- Feeds -48 V to seven load breakers in a rack power unit.
- Datum: x forward from the case's rear face, y from the centre line, z from the tops of two insulating posts.
- Posts: M5 threads at x 216, y -50 and 125.
- An 18 mm wide supply bar is bolted on top at the second post and brings up to 121 A.
- Breakers: backs at x 241.2, y -60 to 60 in steps of 20. Each has a sprung jaw for a 3 mm thick contact, 9 wide and 9 deep, with its middle at z 1.5.
- A breaker draws up to 32 A and is pulled off forward when changed.
- Warm air, about 60 °C.
- 2,000 a year.

The posts' tops and the jaws lie at one level, so this can be a flat comb with no bends: 3 mm copper, punched and tin plated.

- The spine is 18 mm wide. All 121 A arrive at the second post, where the 6 mm hole leaves 36 mm²: 3.4 A/mm². Away from the hole it is 2.2.
- Seven fingers, 6 x 3 mm, run straight forward, so a breaker can be drawn off and pushed back on without a screw. At 32 A they carry 1.8 A/mm².
- They end at x 249.2, 8 mm inside the jaws and 1 mm short of the bottom.
- The jaws leave 1.5 mm each side of a finger, which takes up the play of breakers and posts.
- The first post's hole falls midway between two fingers, so that end is held close to the breakers that push on it.

The part in OpenSCAD (millimetres):

```openscad
// Feed busbar.

$fn = 96;

DEPTH = 310;
T = 1.2;
FRONT = DEPTH + T;
CLAMP_DEPTH = 8;
MINUS_Y = 125;
BAR_W = 18;
BAR_T = 3;
BAR_HOLE = 6;
FINGER = 6;
FEED_X = 216;
FEED_POST_Y = -50;
BREAKER_Y = [for (k = [-3:3]) 20 * k];
BREAKER_L = 70;

bar_start = BREAKER_Y[0] - FINGER / 2;
bar_length = MINUS_Y + BAR_W / 2 - bar_start;
finger_length = FRONT - BREAKER_L + CLAMP_DEPTH - FEED_X;

module bar() {
    linear_extrude(BAR_T)
        difference() {
            union() {
                translate([FEED_X - BAR_W / 2, bar_start])
                    square([BAR_W, bar_length]);
                for (y = BREAKER_Y)
                    translate([FEED_X, y - FINGER / 2])
                        square([finger_length, FINGER]);
            }
            for (y = [FEED_POST_Y, MINUS_Y])
                translate([FEED_X, y])
                    circle(d = BAR_HOLE);
        }
}

bar();
```
